At the idle end of a welding positioner the fixture is screwed to this part, which turns with a spindle. Depths are measured backwards from its front face.

- Fixture: twelve M12 on 350 mm, each through a brass bush 22 mm across that rests on the front face; two 12 mm dowels on 300. The fixture's seat is 8.5 mm in front.
- Spindle: flange of 156 mm at depth 69.5, six M12 screws on 128, spigot 96 mm in diameter and 8 long.
- Below the axis a fixed rest begins at depth 71.5.
- Load: 2.5 kN across the axis at the fixture's seat, carried by a bearing up to 190 mm behind that seat, so about 470 N m of bending. It stays upright while the part turns, so each rib is loaded both ways in every turn.
- It conducts 350 A of welding current from bushes to spindle.
- Spatter and dust. 120 a year.

A wide face, a narrow hub and bending between them call for a ribbed plate. At 120 a year a sand casting in iron gives that shape with a simple pattern; milling it from solid would turn most of the block into chips. Iron also carries the current over these large sections.

The plate is 400 mm in diameter and 15 thick. Behind each fixture hole a boss of 22 adds 5 mm, so the M12 has 20 mm of thread without a thicker plate.

The hub is 160 at its root and tapers for draft to about 156, the size of the spindle's flange. It is cored, which keeps its wall near the spindle screws instead of a solid lump. A 96 mm bore, 10 deep, takes the spigot.

Six ribs, 13 thick, take the bending to the hub. They are about 45 deep there and run out to 156 mm radius, 8 short of the bosses. Front, rim and hub face carry 3 mm of stock for machining.

CAD program (FreeCAD, mm):

```python
"""Faceplate. The origin lies on the axis in the fixture's seat, 8.5 in front of the front face; z points towards the fixture."""

import math
import FreeCAD as App
import Part
from FreeCAD import Vector


def sin(degrees):
    return math.sin(math.radians(degrees))


def cos(degrees):
    return math.cos(math.radians(degrees))


def tan(degrees):
    return math.tan(math.radians(degrees))


def at_angles(d, angles):
    return [(d / 2 * cos(a), d / 2 * sin(a)) for a in angles]


def bolt_circle(d, count, start=0):
    return at_angles(d, [start + 360 * k / count for k in range(count)])


PITCH = {4: 0.7, 5: 0.8, 6: 1, 8: 1.25, 10: 1.5, 12: 1.75, 16: 2, 20: 2.5}
DRILL_POINT = 140
LEAD_IN = 0.8
DRAFT = 1
STOCK = 3  # on a cast face that is machined
CAST_R = 3
PLATE_D = 400
FACING_T = 8
PLATE_T = 15
PLATE_HOLES, PLATE_DOWELS = bolt_circle(350, 12), bolt_circle(300, 2, 90)
CONTACT_PROUD = 0.5
PLATE_FRONT = -FACING_T - CONTACT_PROUD
PLATE_BACK, PLATE_BOSS_D, PLATE_BOSS_H = PLATE_FRONT - PLATE_T, 22, 5
PLATE_HUB_D, PLATE_HUB_END, PLATE_PILOT, PLATE_PILOT_DEPTH, PLATE_CORE = 160, -78, 96, 10, 88
PLATE_RIBS, PLATE_RIB_T, PLATE_RIB_H, PLATE_RIB_R, PLATE_RIB_TIP = 6, 13, 48, 156, 4
IDLE_SCREWS = bolt_circle(128, 6)

ORIGIN, X, Z = Vector(0, 0, 0), Vector(1, 0, 0), Vector(0, 0, 1)


def polygon_face(points):
    return Part.Face(Part.makePolygon([*points, points[0]]))


def drilled(d, depth):
    """The depth of the tapping drill under a thread of that depth."""
    return depth + 2.5 * PITCH[d]


def point_h(d):
    return d / 2 / tan(DRILL_POINT / 2)


def round_cut(*points):
    """A round cutter that goes down from the origin along (radius, depth) points."""
    outline = polygon_face([ORIGIN, *(Vector(r, 0, -depth) for r, depth in points)])
    return outline.revolve(ORIGIN, Z, 360)


def tapped_hole(d, depth):
    core, full = d - PITCH[d], drilled(d, depth)
    return round_cut((d / 2, 0), (d / 2, depth), (core / 2, depth), (core / 2, full), (0, full + point_h(core)))


def bore(d, depth, lead=LEAD_IN):
    return round_cut(*([(d / 2 + lead, 0), (d / 2, lead)] if lead else [(d / 2, 0)]), (d / 2, depth), (0, depth))


def from_above(shape, points, z):
    return [shape.translated(Vector(x, y, z)) for x, y in points]


def from_below(shape, points, z):
    return from_above(shape.rotated(ORIGIN, X, 180), points, z)


def faceplate_casting():
    """Plate, hub, ribs and bosses as cast, with stock on face, rim and hub."""
    hub_l = PLATE_BACK - PLATE_HUB_END + STOCK
    root, crest, half = PLATE_HUB_D / 2 - 6, PLATE_BACK - PLATE_RIB_H, PLATE_RIB_T / 2
    crest_half = half - PLATE_RIB_H * tan(2 * DRAFT)
    back, down = Vector(0, 0, PLATE_BACK), Vector(0, 0, -1)

    side = [(root, PLATE_BACK), (PLATE_RIB_R, PLATE_BACK), (PLATE_RIB_R - 1, PLATE_BACK - PLATE_RIB_TIP), (root, crest)]
    rib = polygon_face([Vector(x, -PLATE_RIB_T, z) for x, z in side]).extrude(Vector(0, 2 * PLATE_RIB_T, 0))
    section = [(-half, PLATE_BACK), (half, PLATE_BACK), (crest_half, crest), (-crest_half, crest)]
    rib = rib.common(polygon_face([Vector(0, y, z) for y, z in section]).extrude(Vector(PLATE_RIB_R, 0, 0)))
    ribs = [rib.rotated(ORIGIN, Z, 360 * k / PLATE_RIBS) for k in range(PLATE_RIBS)]

    disc_r, disc_t = PLATE_D / 2 + STOCK, PLATE_T + STOCK
    disc = Part.makeCone(disc_r, disc_r - disc_t * tan(DRAFT), disc_t, back)
    hub = Part.makeCone(PLATE_HUB_D / 2, PLATE_HUB_D / 2 - hub_l * tan(2 * DRAFT), hub_l, back, down)
    hub = hub.cut(Part.makeCone(PLATE_CORE / 2 - hub_l * tan(3 * DRAFT), PLATE_CORE / 2, hub_l, back, down))
    boss_end_r = PLATE_BOSS_D / 2 - PLATE_BOSS_H * tan(5 * DRAFT)
    bosses = [Part.makeCone(PLATE_BOSS_D / 2, boss_end_r, PLATE_BOSS_H, Vector(x, y, PLATE_BACK), down) for x, y in PLATE_HOLES]
    casting = disc.multiFuse([hub, *ribs, *bosses]).removeSplitter()

    # every edge in the plane of the back but the rim
    on_the_back = [e for e in casting.Edges if all(abs(v.Z - PLATE_BACK) < 0.1 and math.hypot(v.X, v.Y) < PLATE_D / 2 for v in e.Vertexes)]
    up_the_hub = [e for e in casting.Edges if e.BoundBox.ZLength > PLATE_RIB_H / 2 and root < math.hypot(e.CenterOfMass.x, e.CenterOfMass.y) < PLATE_HUB_D / 2]
    return casting.makeFillet(CAST_R, on_the_back + up_the_hub)


plate = faceplate_casting()
plate = plate.common(Part.makeCylinder(PLATE_D / 2, PLATE_FRONT - PLATE_HUB_END, Vector(0, 0, PLATE_HUB_END)))
plate = plate.cut([
    *from_below(bore(PLATE_PILOT, PLATE_PILOT_DEPTH), [(0, 0)], PLATE_HUB_END),
    *from_below(tapped_hole(12, 24), IDLE_SCREWS, PLATE_HUB_END),
    *from_above(bore(12, PLATE_T + PLATE_BOSS_H, 0), PLATE_HOLES, PLATE_FRONT),  # M12, for the fixture
    *from_above(bore(12, PLATE_T, 0.5), PLATE_DOWELS, PLATE_FRONT),
])

result = plate.removeSplitter()
Part.show(result)
```
